- Holds a small locking cylinder over a gear train, so that its 8 mm pin can drop into a hub beneath.
- Heights run from the back of an 8 mm gear plate; sideways from the gears' centre line.
- Gears: from 9 to 21 mm high, up to 19 mm to each side where the bridge crosses.
- Lock: M16 × 1.5 thread, its axis parallel to the gear plate, on the centre line and 35 mm high.
- Fixing points: two M6 threads behind the gear plate, 33 mm to each side.
- The hub's rim lies 7 mm below the line through those threads.
- Load: 3 kN sideways on the pin.
- Made 80 times a year.

The lock's thread lies parallel to the gear plate while the fixing screws stand square to it. So I cut the arch as a profile from 12 mm S355 and stand it on edge across the gears. The thread then runs through the thickness, and the laser cuts its core hole with the outline.

The arch clears the gears by 2 mm above, by about 1 mm at its sloping corners and by 6 mm beside the feet. Round the M16 thread there are 4 mm of steel above and below. With the plate's middle on the line of the screws, its lower face is 6 mm below that line, 1 mm from the hub.

The feet stand on the gear plate, and long M6 screws pass through them. The 3 kN acts 27 mm above the plate, so over the 66 mm between the screws it pulls with 1.2 kN, which an M6 takes easily. The 3 kN also pushes the feet along the plate, and only friction holds them there. At a coefficient of 0.15, two screws of class 8.8 with 10 kN each hold just 3 kN, with nothing to spare. So the screws must be class 12.9, tightened to 16 N m: with about 16 kN each they hold 4.8 kN.

CAD program (FreeCAD, mm):

```python
"""Lock bridge. Spans the gears, on two M6 screws; M16 x 1.5 for the lock.
Drawn lying flat: x runs sideways from the gears' centre line, y is the height from the back of the gear plate."""

import math

import FreeCAD as App
import Part
from FreeCAD import Vector

CLEAR = {4: 4.5, 5: 5.5, 6: 6.6, 8: 9, 10: 11, 12: 13.5, 16: 17.5, 20: 21}
GEAR_W = 12
GEAR_PLATE_T = 8
MAGNET_SCREWS = [(y, z) for y in (-33, 33) for z in (254, 302)]
GEAR_Z = GEAR_PLATE_T + 1
LOCK_Z = 35
LOCK_BRIDGE_T = 12
LOCK_FOOT = 30
SIDES = (1, -1)


def outline(*corners):
    """A polygon; a third number is that corner's radius."""
    points = [Vector(c[0], c[1], 0) for c in corners]
    turns = []
    for i, (x, y, *radius) in enumerate(corners):
        p = points[i]
        if not radius:
            turns.append((p,))
            continue
        r = radius[0]
        a = (points[i - 1] - p).normalize()
        b = (points[(i + 1) % len(points)] - p).normalize()
        half_angle = a.getAngle(b) / 2
        reach = r / math.tan(half_angle)
        middle = p + (a + b).normalize() * (r / math.sin(half_angle) - r)
        turns.append((p + a * reach, middle, p + b * reach))
    edges = []
    for i, turn in enumerate(turns):
        edges.append(Part.LineSegment(turns[i - 1][-1], turn[0]).toShape())
        if len(turn) == 3:
            edges.append(Part.Arc(*turn).toShape())
    return Part.Face(Part.Wire(edges))


screw, arch = MAGNET_SCREWS[-1][0], GEAR_Z + GEAR_W + 2
half = [(screw - 15, arch, 4), (screw - 8, arch - 5, 4), (screw - 8, GEAR_PLATE_T), (screw + 8, GEAR_PLATE_T), (screw + 8, LOCK_FOOT, 1), (screw - 7, LOCK_FOOT, 1), (screw - 7, 2 * LOCK_Z - arch, 8)]
bridge = outline(*half, *[(-x, *rest) for x, *rest in half[::-1]]).extrude(Vector(0, 0, LOCK_BRIDGE_T))
bridge = bridge.cut(Part.makeCylinder(16 / 2, LOCK_BRIDGE_T, Vector(0, LOCK_Z, 0)))
for s in SIDES:
    bridge = bridge.cut(Part.makeCylinder(CLEAR[6] / 2, LOCK_FOOT, Vector(s * screw, 0, LOCK_BRIDGE_T / 2), Vector(0, 1, 0)))

result = bridge
Part.show(result)
```
